This transverse frame stiffens a small workboat's hull in the engine room and helps to carry a 280 kg generator. Heights count from the base line, widths from the centreline. The shell's inside runs through (4, 61), (673, 131), (1338, 563) and (1447, 900) mm on each side. An 8 mm keel plate stands on the centreline up to 163 mm. The engine bed's underside lies at 300 mm and reaches 590 mm out; above it, machines are lowered through a deck opening that reaches 605 mm out. The deck's underside is at 900 mm, and once the deck is laid the joint can be reached only from above. Bilge water must pass along both sides of the keel. Salt air and bilge water; five a year.

The frame has to follow the shell, carry the bed and leave the machines' way open. That makes it a U: a floor up to 300 mm, and two wings that rise to the deck from 610 mm out, 5 mm clear of the deck opening.

It is laser-cut from 4 mm 5052-H32, which welds to the shell and resists salt water. One flat blank holds the whole hull shape, so the frame is also the jig for the plates. A slot 8.2 mm wide sets it astride the keel.

The deck hides the joint, so three tabs on each wing, 80 mm long, stand 2 mm up into slots in the deck and are welded from above.

Two 24 mm limber holes beside the keel let water through. Holes of 320 and 180 mm lighten each wing; at least 60 mm of plate stays round them.

The model, in build123d:

```python
"""Frame 7."""

from functools import cache
from math import asin, cos, radians, sin, tan
from build123d import *

GAP = 0.1  # fitting play of a seam
SHEET = 4
BOTTOM = (6, 4, 437, -6.15, [(3500,), (6450, 11), (50,), (2200, 30)])
BILGE = (33, 4, -187, -1.4, [(3040,), (6750, 16), (50,), (1250, 62)])
TOPSIDE = (72, 3, -1110, 0, [(3220,), (3450, 27.5), (50,), (1970, 50)])
KEEL_T = 8
KEEL_WEB = 110
KEEL_LEAD = 80
FRAMES, FRAME_PITCH, FRAME_WEB = 11, 500, 80
BULKHEADS = (2, 5, 9)
ENGINE_FRAMES = (6, 7, 8)
LIMBER_D = 24
TRANSIT_D = 110
TRANSIT_Z = 790
TRANSIT_Y, TRANSITS = 200, ((2, -1), (5, -1), (5, 1))  # bulkhead and side
TAB_L = 80
TAB_H = 2
TAB_PITCH = 220
DECK_Z = 900
HALF_BEAM = 1470
BED_Z = 300
BED_Y = 590
ALU = "aluminium 5052-H32"
GREY = "#868b99 paint"
PIECES = {}


def piece(name, **entry):
    def register(make):
        PIECES[name] = entry
        make = cache(make)
        make.piece = name
        return make
    return register


def made(name, material, finish, **more):
    return piece(name, folder=name.lower().replace(" ", "_"), material=material, finish=finish, **more)


def grid(us, vs):
    return [(u, v) for u in us for v in vs]


def both(size):
    return -size, size


def mirrored(half):
    """A whole outline from the half with u > 0."""
    return half + [(-p[0], *p[1:]) for p in reversed(half) if p[0]]


def outline(points):
    """A face from its corners, (u, v) or (u, v, radius)."""
    with BuildSketch() as shape:
        Polygon(*[p[:2] for p in points], align=None)
        for u, v, r in (p for p in points if len(p) > 2 and p[2]):
            fillet(shape.vertices().sort_by_distance((u, v, 0))[0], r)
    face = shape.sketch.face()
    return face if face.normal_at().Z > 0 else -face


def rounded(points, r):
    return [(*p[:2], r) for p in points]


ACROSS = Plane.YZ
SIDE = Plane.XZ


def plate(plane, t, rim, holes=(), windows=(), discs=()):
    """A flat plate; a SIDE plate lies evenly about y = 0. holes and discs are (diameter, centres)."""
    with BuildPart() as part:
        with BuildSketch(plane.offset(-t / 2) if plane is SIDE else plane):
            if rim:
                add(outline(rim) if isinstance(rim, list) else rim)
            for mode, rounds in ((Mode.ADD, discs), (Mode.SUBTRACT, holes)):
                for d, centres in rounds:
                    with Locations(*centres):
                        Circle(d / 2, mode=mode)
            for window in windows:
                add(outline(window), mode=Mode.SUBTRACT)
        extrude(amount=t)
    return part.part


def spans(strake):
    """Each straight and arc of a strake's inner face: girth, x, offset and heading at its start, length, radius."""
    s, x, w, heading = 0, 0, strake[2], radians(strake[3])
    for span in strake[4]:
        radius, length = (span[0], span[0] * radians(span[1])) if len(span) > 1 else (0, span[0])
        yield s, x, w, heading, length, radius
        if radius:
            end = heading + length / radius
            x, w, heading = x + radius * (sin(end) - sin(heading)), w - radius * (cos(end) - cos(heading)), end
        else:
            x, w = x + length * cos(heading), w + length * sin(heading)
        s += length


def offset_at(strake, x):
    """A strake's offset and heading at a station."""
    runs = list(spans(strake))
    _, x0, w, heading, _, radius = max((run for run in runs if run[1] <= x), default=runs[0])
    if not radius:
        return w + (x - x0) * tan(heading), heading
    end = asin(sin(heading) + (x - x0) / radius)
    return w - radius * (cos(end) - cos(heading)), end


def trace(strake, x, inward=0):
    """Where a strake cuts a station, as a y + b z = c."""
    rise = radians(strake[0])
    return -sin(rise), cos(rise), offset_at(strake, x)[0] + inward


def meet(first, second):
    det = first[0] * second[1] - first[1] * second[0]
    return (first[2] * second[1] - first[1] * second[2]) / det, (first[0] * second[2] - first[2] * second[0]) / det


KEEL_FACE = (1, 0, KEEL_T / 2)


def keel_line(x):
    """Height at which the shell meets the keel."""
    return max(meet(trace(strake, x), KEEL_FACE)[1] for strake in (BOTTOM, BILGE, TOPSIDE))


def keel_top(x):
    return keel_line(x + KEEL_LEAD) + KEEL_WEB


def half_station(x, inward):
    """Keel, chines and deck edge of the room inside the shell, for a plate that stands at x."""
    lines = [max((trace(strake, at, inward) for at in (x, x + SHEET)), key=lambda line: line[2]) for strake in (BOTTOM, BILGE, TOPSIDE)]
    lines.append((0, 1, DECK_Z - (inward if inward > GAP else 0)))
    while meet(lines[0], lines[1])[0] < 20:
        lines.pop(0)
    return [meet(a, b) for a, b in zip([(1, 0, KEEL_T / 2 + GAP)] + lines, lines)]


def frame_tabs(number):
    """The middles of a frame's tabs, on one side."""
    inner = BED_Y + 20 if number in ENGINE_FRAMES else 0
    edge = half_station(number * FRAME_PITCH, GAP)[-1][0]
    return [y for y in range(TAB_PITCH // 2, HALF_BEAM, TAB_PITCH) if inner + TAB_L < y < edge - TAB_L]


def tabbed(middles):
    """An edge under the deck, from its far end back toward 0."""
    return [(u + way * TAB_L / 2, DECK_Z + rise) for u in middles[::-1] for way, rise in ((1, 0), (1, TAB_H), (-1, TAB_H), (-1, 0))]


def frame(number):
    """Frames stand astride the keel; the bulkheads are closed but for their cable ways"""
    x = number * FRAME_PITCH
    top = max(keel_top(x), keel_top(x + SHEET)) + GAP
    half = [(KEEL_T / 2 + GAP, top), *half_station(x, GAP), *tabbed(frame_tabs(number))]
    if number in BULKHEADS:
        return plate(ACROSS, SHEET, mirrored(half), [(TRANSIT_D + 2 * GAP, [(side * TRANSIT_Y, TRANSIT_Z)]) for n, side in TRANSITS if n == number])
    limbers = [(LIMBER_D, grid(both(LIMBER_D + 4), [keel_line(x) + LIMBER_D * (2 if number == FRAMES else 1.25)]))]
    if number > BULKHEADS[-1]:  # the bow beyond the last bulkhead is a ballast tank, whose air passes under the deck
        limbers.append((LIMBER_D, grid(both(TAB_PITCH), [DECK_Z - LIMBER_D])))
    if number == FRAMES:
        return plate(ACROSS, SHEET, mirrored(half), [*limbers, (TRANSIT_D, [(0, TRANSIT_Z)])])
    if number in ENGINE_FRAMES:
        return plate(ACROSS, SHEET, mirrored(half + [(BED_Y + 20, DECK_Z), (BED_Y + 20, BED_Z, 10)]),
                     [*limbers, (320, grid(both(BED_Y + 240), [DECK_Z - 250])), (180, grid(both(BED_Y + 550), [DECK_Z - 170]))])
    floor, room = top + 50, half_station(x, FRAME_WEB)
    sides = [p for p in room if p[1] > floor + 30]
    y0, z0, y1, z1 = *room[-len(sides) - 1], *sides[0]
    window = [(y0 + (y1 - y0) * (floor - z0) / (z1 - z0), floor), *sides]
    return plate(ACROSS, SHEET, mirrored(half), limbers, [rounded(mirrored(window), 15)])


@made("Frame 7", ALU, GREY)
def make_frame_7():
    return frame(7)


result = make_frame_7()
```
